Patch cords leave a fibre tray sideways over a flat steel arm, and have to be kept down on it. Datum: midway between two M2 threads in the arm, 27 apart across the tray, at the arm's upper face. Sizes in mm.

- Holds 24 round cords, 2 thick, running across the tray just ahead of the threads.
- Cords are put in and taken out one at a time by hand, from the front, with the others in place.
- The arm is flat for 38 ahead of the datum and 16.5 to each side, but for rivet heads 1.2 high, 32.5 ahead.
- Height above the arm: up to 15, so that panels behind can be lifted over it.
- The cords' weight, up to 15 N, rests on the arm. The part only stops them springing up.
- Indoors. 8,000 a year, two to a tray.

Cords that go in singly from the front call for a hook open at the front rather than a closed ring. The hook rises from behind, runs forward 9.5 mm above the arm and turns down to a lip. The lip leaves 1.5 mm, less than a cord's 2 mm, so each cord is pressed in and stays.

The room under it is about 190 mm². Packed square, 24 cords take 96 mm², so the last one still goes in easily.

It is injection moulded in ABS with 2 mm walls, which let the lip give a little. The space under the hook is open below, so a straight core forms it without a slide. The base is 33 × 11 × 2.6 mm with two clearance holes. The hook widens from 18 mm at the neck to 23 mm over the cords. A small pip and a rib stand on top, 12.1 mm above the arm.

The part in FreeCAD (millimetres):

```python
"""Cord clip. Patch cords that leave sideways are pressed in one by one under its lip."""

import math

import FreeCAD as App
import Part
from FreeCAD import Vector

SIDES = (-1, 1)
DRAFT = 1
CLIP_SCREWS = 27
CLIP_THREAD = 2
CLIP_BASE = (33, 11, 2.6)
CLIP_W, CLIP_T, CLIP_RISE, CLIP_MOUTH, CLIP_BACK, CLIP_TIP = 23, 2, 9.5, 1.5, (-6, -12.5), -31.5
CLIP_PIP, CLIP_RIB, CLIP_NECK = -19, -26, 18
CLIP_PLAN = [(s * w / 2, y) for s in SIDES for w, y in [(CLIP_NECK, 0), (CLIP_NECK, CLIP_BACK[1]), (CLIP_W, CLIP_PIP), (CLIP_W, 2 * CLIP_TIP)][::-s]]
CLIP_ROOM = [(CLIP_BACK[0], 0), (CLIP_BACK[1], CLIP_RISE), (CLIP_TIP + 2.4, CLIP_RISE), (CLIP_TIP + 2, CLIP_MOUTH), (CLIP_TIP + 1.2, CLIP_MOUTH),
             (CLIP_TIP, CLIP_MOUTH + 1), (CLIP_TIP, 0)]

top = CLIP_RISE + CLIP_T
slope = math.tan(math.radians(DRAFT))


def polygon_face(points):
    return Part.Face(Part.makePolygon(points + points[:1]))


def side_prism(profile, half_width):
    """Extrude a (y, z) profile to both sides of the middle plane."""
    face = polygon_face([Vector(-half_width, y, z) for y, z in profile])
    return face.extrude(Vector(2 * half_width, 0, 0))


hook = side_prism(
    [(CLIP_BACK[0] + CLIP_T + 0.4, 0), (CLIP_BACK[1] + 1, top), (CLIP_TIP + 0.4, top), (CLIP_TIP, CLIP_MOUTH + 1), (CLIP_TIP, 0)],
    CLIP_W,
)
top_edges = [e for e in hook.Edges if e.BoundBox.ZMin > top - 0.01 and e.BoundBox.YLength < 0.01]
hook = hook.makeFillet(CLIP_T, top_edges)
room = side_prism(CLIP_ROOM, 2 * CLIP_W)
hook = hook.cut(room)

# Below the mouth there is only the neck, above it the whole drafted plan
neck = CLIP_NECK / 2
neck_top = neck - CLIP_MOUTH * slope
foot = polygon_face([
    Vector(-neck, 0, 0),
    Vector(neck, 0, 0),
    Vector(neck_top, 0, CLIP_MOUTH),
    Vector(-neck_top, 0, CLIP_MOUTH),
]).extrude(Vector(0, CLIP_BACK[1], 0))

plan_face = polygon_face([Vector(x, y, 0) for x, y in CLIP_PLAN])
outlines = []
for z in (CLIP_MOUTH, top):
    outline = plan_face.makeOffset2D(-z * slope).Wires[0]
    outlines.append(outline.translated(Vector(0, 0, z)))
plan = Part.makeLoft(outlines, True, True)
hook = hook.common(foot).fuse(hook.common(plan))

length, width, thickness = CLIP_BASE
base = Part.makeBox(length, width, thickness, Vector(-length / 2, -width / 2, 0))
base = base.makeFillet(3, [e for e in base.Edges if e.BoundBox.ZLength > thickness - 0.01])
for s in SIDES:
    base = base.cut(Part.makeCylinder(1.2 * CLIP_THREAD / 2, thickness + 2, Vector(s * CLIP_SCREWS / 2, 0, -1)))

pip = Part.makeCylinder(1.5, 0.6, Vector(0, CLIP_PIP, top))

r = 1.4 / 2
x = 9 / 2 - r
rib_wire = Part.Wire([
    Part.LineSegment(Vector(-x, CLIP_RIB - r, top), Vector(x, CLIP_RIB - r, top)).toShape(),
    Part.Arc(Vector(x, CLIP_RIB - r, top), Vector(x + r, CLIP_RIB, top), Vector(x, CLIP_RIB + r, top)).toShape(),
    Part.LineSegment(Vector(x, CLIP_RIB + r, top), Vector(-x, CLIP_RIB + r, top)).toShape(),
    Part.Arc(Vector(-x, CLIP_RIB + r, top), Vector(-x - r, CLIP_RIB, top), Vector(-x, CLIP_RIB - r, top)).toShape(),
])
rib = Part.Face(rib_wire).extrude(Vector(0, 0, 0.6))

result = hook.multiFuse([base, pip, rib]).removeSplitter()
Part.show(result)
```
